The first arm of a demolition robot is a welded box between two pivots. This is its right-hand wall, which also carries half of the lifting cylinder's pin.

Datum: shoulder pivot at (0, 0), elbow pivot at (501, 0), y toward the arm's back.
- Tubular bosses 52 mm across pass through at both pivots and are welded from outside; forks turn close to the outer face there.
- A 30 mm cylinder pin sits at (493, 115) and pushes or pulls with up to 28 kN on this wall.
- Two 6 mm closing plates meet its inner face. Their centre lines run from (27, −10) to (472, 14) and from (30, 23) to (462, 60), where the second plate is folded and runs on down to the elbow boss, at about (487, 22).
- A hose strap's M8 bolt goes in at (258, 32).
- With the rated tool at full reach this wall bends with at most 1.4 kNm at x = 400.
- 150 a year.

Everything this wall does lies in its own plane, so a flat laser-cut plate is enough. I choose 8 mm S355. At x = 400 it is about 84 mm deep; even without the closing plates' help, 1.4 × 10⁶ / (8 × 84² / 6) gives 149 MPa, under half of yield. The cylinder pin presses with 28,000 / (30 × 8) = 117 MPa.

The outline runs round each pivot with a 38 mm radius and rises to an ear of 31 mm radius round the pin. Large hollow curves join them, because sharp corners would crack under the breaker's blows. Between the pivots the edges stand about 14 mm or more outside the closing plates, which leaves room for fillet welds.

The boss holes are 52.4 mm and bevelled 4.8 mm deep on the outer face, so that the weld can be dressed flush beside the forks. The pin hole is reamed after welding.

The model, in build123d:

```python
"""Arm 1 side right."""

import math
from collections import defaultdict
from functools import cache
from build123d import *

BIG_PIN = 30
BIG_BOSS = 52
WELD_GAP = 0.2
WELD_BEVEL = 0.6
EDGE_BREAK = 0.3  # on the cut edges of the large plates that a hand meets; they are too long to tumble, and are brushed
ARM1 = 501
ARM1_T = 8
RAM1_HEAD = (493, 115)
STRAP_X = 258
STRAP_BOLT_Y = 32


def outline(*circles):
    """A face whose edge runs round circles (x, y, r) on their common tangents: left round r > 0, right round r < 0."""
    runs = []
    for (x0, y0, r0), (x1, y1, r1) in zip(circles, circles[1:] + circles[:1]):
        turn = math.atan2(y1 - y0, x1 - x0) - math.asin((r1 - r0) / math.hypot(x1 - x0, y1 - y0))
        out = Vector(math.sin(turn), -math.cos(turn))
        runs.append((Vector(x0, y0) + out * r0, Vector(x1, y1) + out * r1))
    edges = []
    for (a, b), (c, _) in zip(runs, runs[1:] + runs[:1]):
        edges.append(Edge.make_line(a, b))
        if (c - b).length > 1e-6:
            edges.append(Edge.make_tangent_arc(b, b - a, c))
    face = Face(Wire(edges))
    return face if face.normal_at().Z > 0 else -face


def half_section(*points):
    """The half section (radius, z) of a round piece."""
    return Plane.XZ * Face(Wire.make_polygon(points))


def cut_edges(part):
    """The edges on both sides of a flat or bent plate, without those of its round holes."""
    beside, skins, left = defaultdict(list), [], set(part.faces())
    for face in part.faces():
        for edge in face.edges():
            beside[edge].append(face)
    while left:
        skins.append(skin := [left.pop()])
        for face in skin:
            smooth = {other for e in face.edges() for other in beside[e] if other in left and other.normal_at(e @ 0.5).dot(face.normal_at(e @ 0.5)) > 0.82}
            skin += smooth
            left -= smooth
    sides = [face for skin in sorted(skins, key=lambda skin: sum(f.area for f in skin))[-2:] for face in skin]
    return [edge for edge, faces in beside.items() if not edge.is_closed and sum(face in sides for face in faces) == 1]


def weld_bevel(boss_d, t):
    """The groove round a boss in plate t thick, down from z = 0."""
    r, deep = boss_d / 2 + WELD_GAP, WELD_BEVEL * t
    return Solid.revolve(half_section((0, 0), (r + deep, 0), (r, -deep), (0, -deep)), 360, Axis.Z)


@cache
def make_arm_1_side_right(brushed=True):
    with BuildPart() as side:
        with BuildSketch():
            add(outline((0, 0, 38), (95, -144, -120), (432, -42, -30), (ARM1, 0, 38), (*RAM1_HEAD, 31), (405, 117, -45)))
            with Locations((0, 0), (ARM1, 0)):
                Circle(BIG_BOSS / 2 + WELD_GAP, mode=Mode.SUBTRACT)
            with Locations(RAM1_HEAD):
                Circle(BIG_PIN / 2, mode=Mode.SUBTRACT)
            with Locations((STRAP_X, STRAP_BOLT_Y)):
                Circle(4, mode=Mode.SUBTRACT)
        extrude(amount=ARM1_T / 2, both=True)
        with Locations((0, 0, ARM1_T / 2), (ARM1, 0, ARM1_T / 2)):
            add(weld_bevel(BIG_BOSS, ARM1_T), mode=Mode.SUBTRACT)
        if brushed:
            chamfer(cut_edges(side), EDGE_BREAK)
    return side.part


result = make_arm_1_side_right()
```
